- Keeps a gearmotor and a control board dry inside a pool cleaner, 2.5 m under water. A cover with a flat joint face, which carries the pump motor, closes it from above.
- Datum: centre between four mounting points at x ±80, y ±25 mm, z 0, each for a 4.2 mm thread-forming screw from below.
- Gearmotor: along x, axis at y 0, z 53; mounting face at x 90; 42 mm diameter, then 38 mm back to x −22. Torque 6 N m at its peak.
- Its brass seal housing has a flange 50 mm across with flats 42 mm apart, from x 90 to 95. A 25 mm spigot leaves through the wall to x 112, with an O-ring 25 × 2 and a 5 mm thick M25 nut.
- Board: 76 by 70 mm, centre x −78, underside at z 27, four holes at ±33, ±30.
- Cover joint at z 98. The pump motor, 57 mm across and centred on x 0, y 10, hangs through it down to z 74.
- Room: x ±138, y ±55. Round the gearmotor's axis it is less: on the left a turning pulley's hub, 24 mm across, reaches in to x −124.5, and on the right the output shaft starts at x 113.
- 20,000 a year.

Chlorinated water outside and motor torque inside point to PP-GF30, moulded as an open tub 224 by 88 mm with 3 mm walls. At 2.5 m the pressure is 25 kPa, and the floor sees about 0.5 × 0.025 × (82/3)² = 9 MPa.

At the top a flange carries 14 screw bosses and a groove 3.6 mm wide and 2.3 mm deep for a gasket. The screws lie outside the groove, so their holes need no seals.

A 35 mm boss surrounds the spigot. Its gland is 28.2 mm wide, which squeezes the 2 mm O-ring by about a fifth. Inside, two ribs seat the housing square, and two cheeks stand beside its flats, so that the nut need not hold the 6 N m by friction. The flange's corners, 25 mm apart, press on them with 240 N about 6 mm from the end wall, where draft leaves their tops 2 mm thick. Held by the end wall alone, and with the load spread over 20 mm, they would see 6 × 240 × 6 / (20 × 2²) = 108 MPa, and PP-GF30 breaks at about 80 MPa. So each cheek starts at x 88 and has a web behind it, 3 mm thick at its foot, from x 88 to 91, as tall as the cheek and running across to the side wall. Even if that 3 mm wall alone led the load on to the end wall, 7 mm away, it would see 6 × 240 × 7 / (20 × 3²) = 56 MPa. A saddle supports the gearmotor's tail.

Four bosses lift the board off the floor and four feet stand below it, all with blind holes. The mould needs one slide, for the boss and its bore.

The part in CadQuery (millimetres):

```python
"""Motor box. The brief's datum, at the undersides of the feet, is z = 52 here; x and y agree."""

import cadquery as cq

DRAFT = 1
FINE_DRAFT = 0.6
WALL = 3
PILOT = {2.9: 2.3, 3.5: 2.8, 4.2: 3.4}  # cored holes for the thread-forming screws
BOSS = {2.9: 6.5, 3.5: 7.5, 4.2: 9}
FOOT_Z = 52
MOTOR_FEET = [(x, y) for x in (-80, 80) for y in (-25, 25)]
DRIVE_Z = 105
BOX_LEFT, BOX_RIGHT, BOX_Y, BOX_FLOOR, BOX_TOP = -124, 100, 44, 68, 150
FLANGE, FLANGE_THICK = 10, 4
BOX_SCREWS = [(x, y) for x in range(-100, 89, 47) for y in (-50, 50)] + [(x, y) for x in (-130, 106) for y in (-24, 24)]
GROOVE_DEPTH = 2.3
HOUSING_FLATS = 42
HOUSING_FLANGE = 5
SPIGOT_D = 25
PORT_D, PORT_END, GLAND_D, GLAND_DEPTH = 35, 15, 28.1, 5.5  # the boss round a spigot, with the gland for an O-ring 25 x 2
GEARBOX_X = 90
GEARMOTOR_D = 38
SADDLE_X = -8
BOARD_X = -78
BOARD_Z = 79
BOARD_HOLES = [(x, y) for x in (-33, 33) for y in (-30, 30)]


def level(z):
    """Workplane for x and y."""
    return cq.Workplane("XY", origin=(0, 0, z))


def side(x):
    """Workplane for y and z; it faces +x."""
    return cq.Workplane("YZ", origin=(x, 0, 0))


def span(plane, u0, u1, v0, v1):
    """A rectangle between its edges."""
    return plane.center((u0 + u1) / 2, (v0 + v1) / 2).rect(abs(u1 - u0), abs(v1 - v0))


def box_plan(z, grow):
    return span(level(z), BOX_LEFT + 9, BOX_RIGHT - 9, -BOX_Y + 9, BOX_Y - 9).offset2D(9 + grow)


def box_ring(z, height, half_width):
    """A ring along the line of the motor box's gasket."""
    return box_plan(z, half_width).extrude(height).cut(box_plan(z, -half_width).extrude(height))


def port(face):
    """The hole for a seal housing's spigot, and the gland for its O-ring; face is the outside of the boss."""
    gland = cq.Workplane(face).circle((GLAND_D + 0.1) / 2).extrude(-GLAND_DEPTH, taper=FINE_DRAFT)
    lead_in = cq.Workplane(face).circle((GLAND_D + 1.3) / 2).extrude(-0.8, taper=45)
    spigot = (
        cq.Workplane(face)
        .workplane(offset=-GLAND_DEPTH)
        .circle((SPIGOT_D + 0.3) / 2)
        .extrude(HOUSING_FLANGE + GLAND_DEPTH - PORT_END, taper=FINE_DRAFT)
    )
    return gland.union(lead_in).union(spigot)


DRIVE_PORT = cq.Plane(origin=(GEARBOX_X + PORT_END, 0, DRIVE_Z), xDir=(0, 1, 0), normal=(1, 0, 0))

inner_floor, seat = BOX_FLOOR + WALL, GEARBOX_X + HOUSING_FLANGE
board_bosses = [(BOARD_X + x, y) for x, y in BOARD_HOLES]

box = (
    box_plan(BOX_TOP, 0)
    .extrude(BOX_FLOOR - BOX_TOP, taper=DRAFT)
    .faces("<Z")
    .edges()
    .fillet(4)
    .union(box_plan(BOX_TOP, FLANGE + 0.5).extrude(-FLANGE_THICK, taper=DRAFT))
    .union(level(BOX_TOP - FLANGE_THICK).pushPoints(BOX_SCREWS).circle(BOSS[3.5] / 2).extrude(-10, taper=DRAFT))
    .union(level(BOX_FLOOR).pushPoints(MOTOR_FEET).circle(BOSS[4.2] / 2).extrude(FOOT_Z - BOX_FLOOR, taper=DRAFT))
    .union(
        side(BOX_RIGHT - 2)
        .center(0, DRIVE_Z)
        .circle(PORT_D / 2)
        .extrude(GEARBOX_X + PORT_END - BOX_RIGHT + 2, taper=DRAFT)
    )
    .cut(box_plan(BOX_TOP, -WALL).extrude(inner_floor - BOX_TOP, taper=DRAFT))
    .cut(box_ring(BOX_TOP, -GROOVE_DEPTH, 1.8))
    .cut(port(DRIVE_PORT))
)

# Two upright ribs seat the seal housing square, two cheeks with webs to the side walls take its torque, and a saddle carries the gearmotor's tail
for way in (1, -1):
    rib = span(level(inner_floor), seat, BOX_RIGHT - 2.5, way * 16.5, way * 19).extrude(DRIVE_Z + 18 - inner_floor)
    cheek = span(
        level(inner_floor), GEARBOX_X - 2, BOX_RIGHT - 2.5, way * (HOUSING_FLATS / 2 + 0.1), way * (HOUSING_FLATS / 2 + 3.1)
    ).extrude(DRIVE_Z + 14 - inner_floor, taper=FINE_DRAFT)
    web = span(
        level(inner_floor), GEARBOX_X - 2, GEARBOX_X + 1, way * (HOUSING_FLATS / 2 + 1.5), way * (BOX_Y - 2.5)
    ).extrude(DRIVE_Z + 14 - inner_floor, taper=FINE_DRAFT)
    box = box.union(rib).union(cheek).union(web)

saddle = (
    span(level(inner_floor), SADDLE_X - 1.2, SADDLE_X + 1.2, -14, 14)
    .extrude(19, taper=FINE_DRAFT)
    .cut(side(SADDLE_X - 2).center(0, DRIVE_Z).circle((GEARMOTOR_D + 0.6) / 2).extrude(4))
)

result = (
    box.union(saddle)
    .union(level(inner_floor).pushPoints(board_bosses).circle(BOSS[2.9] / 2).extrude(BOARD_Z - inner_floor, taper=DRAFT))
    .cut(level(BOARD_Z).pushPoints(board_bosses).circle(PILOT[2.9] / 2).extrude(-8.6, taper=FINE_DRAFT))
    .cut(level(BOX_TOP).pushPoints(BOX_SCREWS).circle(PILOT[3.5] / 2).extrude(-12.6, taper=FINE_DRAFT))
    .cut(level(FOOT_Z).pushPoints(MOTOR_FEET).circle(PILOT[4.2] / 2).extrude(15, taper=FINE_DRAFT))
)
```
